- Holds the lithium battery in the dry box of a pool robot, and the main board above it.
- Datum: box floor under the middle of the pack; mm.
- Pack: 142 × 39, 58 high, 600 g. Ribs on the box floor hold its foot sideways. It must stay put in any attitude, as the robot climbs walls and hangs by one end.
- Fixing: two posts at x ±83, tops at 12, for 3.5 mm screws.
- A soft foam pad, 116 × 28 × 4, goes on top of the pack.
- Board: 170 × 42, 1.6 thick, underside at 70, with holes for 2.9 mm screws at (±62, ±14.5). It needs 5 free beneath for solder tails.
- The pack's long sides must stay open for its leads and for air.
- If a cell fails, this part must not feed the flame.
- 30,000 a year.

One strap can do both jobs, since the board belongs right above the pack. It is a 2.5 mm bridge, open along both long sides, with a foot at each end on the posts. I mould it in flame-retardant ABS, because it straddles lithium cells.

The legs lean inward by 4°. At the foot there is room to drop the strap over the pack; at the pack's top edges only about 0.4 mm is left at each end, so it can hardly shift lengthwise. The roof's underside is 2.7 mm above the pack. The 4 mm foam pad is squeezed by a third there, takes up tolerance, stops rattle and helps to hold the pack's top sideways by friction.

Four bosses rise 6.8 mm from the roof to the board, which clears the solder tails. Their holes run into the roof's thickness, for the full length of a 9.5 mm screw, but stop short of the pack. Everything draws along one axis, so the mould needs no slides.

The part in build123d (millimetres):

```python
"""Battery clamp. A strap over the battery that also carries the main board. The box floor is at z = 37, and x = y = 0 is the middle of the pack."""

import math
from build123d import *

WALL = 2.5
LEAST_DRAFT = 0.55
SHUT_OFF = 4
BATTERY_SIZE = (142, 39, 58)
CLAMP_SCREW_X = 83
CLAMP_Z = 49
CLAMP_TOP = 100.2
BOARD_Z = 107
BOARD_HOLES = [(x, y) for x in (-62, 62) for y in (-14.5, 14.5)]
PILOT = {2.2: 1.7, 2.9: 2.2, 3.5: 2.7, 4.2: 3.3}  # cored holes for tapping screws
CLEAR = {2.2: 2.5, 2.9: 3.3, 3: 3.3, 3.5: 3.9, 4.2: 4.6}
CUT = Mode.SUBTRACT


def lean(height, draft=1.0):
    return abs(height) * math.tan(math.radians(draft))


def both(x, y):
    return [(x, y), (-x, y)]


def peg(at, d, z0, z1, draft=0.75):
    """A boss or a core pin along z: d across at z0, narrowing toward z1 by its draft."""
    plane = Plane((*at, z0), z_dir=(0, 0, z1 - z0))
    if not draft:
        return Solid.make_cylinder(d / 2, abs(z1 - z0), plane)
    return Solid.make_cone(d / 2, d / 2 - math.copysign(lean(z1 - z0, draft), draft), abs(z1 - z0), plane)


def oblong(length, width, r, z, at=(0, 0)):
    wire = Wire.make_rect(length, width)
    return Pos(*at, z) * (wire.fillet_2d(r, wire.vertices()) if r else wire)


def slab(at, length, width, r, z0, z1, draft=1.0):
    """A rib, wall or pocket with round corners: full size at z0, narrowing toward z1 by its draft, or by one draft in length and another in width."""
    shorter, less = (math.copysign(lean(z1 - z0, angle), angle) for angle in (draft if isinstance(draft, tuple) else (draft, draft)))
    return Solid.make_loft([oblong(length, width, r, z0, at), oblong(length - 2 * shorter, width - 2 * less, r and max(r - less, 0.3), z1, at)], True)


def turned(profile):
    """A body of revolution about z from its corners: (r, z), or (r, z, radius) where one is rounded."""
    face = Face(Wire.make_polygon([(r, 0, z) for r, z, *_ in profile]))
    for r, z, radius in (corner for corner in profile if len(corner) > 2):
        face = face.fillet_2d(radius, face.vertices().sort_by_distance((r, 0, z))[:1])
    return Solid.revolve(face, 360, Axis.Z)


def pilot(at, d, z0, z1):
    """The cored hole for a tapping screw that enters at z0, with its lead-in."""
    r, way = PILOT[d] / 2 + 0.05, math.copysign(1, z1 - z0)
    return Pos(*at) * turned([(0, z0), (r + 0.4, z0), (r, z0 + 0.4 * way), (r - lean(z1 - z0, LEAST_DRAFT), z1), (0, z1)])


def hole(at, d, z0, z1):
    return peg(at, d, z0, z1, 0)


def clamp_body(depth):
    return slab((0, 0), BATTERY_SIZE[0] + 12.6 - 2 * depth, BATTERY_SIZE[1] + 8 * depth - 0.4, 0, CLAMP_Z - depth, CLAMP_TOP - depth, (SHUT_OFF, 1))


with BuildPart() as p:
    add([clamp_body(0), slab((0, 0), 2 * CLAMP_SCREW_X + 12, 24, 3, CLAMP_Z, CLAMP_Z + WALL)])
    add(clamp_body(WALL), mode=CUT)
    add([peg(at, 6.4, CLAMP_TOP, BOARD_Z) for at in BOARD_HOLES])
    add([pilot(at, 2.9, BOARD_Z, CLAMP_TOP - 1.7) for at in BOARD_HOLES] + [hole(at, CLEAR[3.5], CLAMP_Z, CLAMP_Z + WALL) for at in both(CLAMP_SCREW_X, 0)], mode=CUT)

result = p.part
```
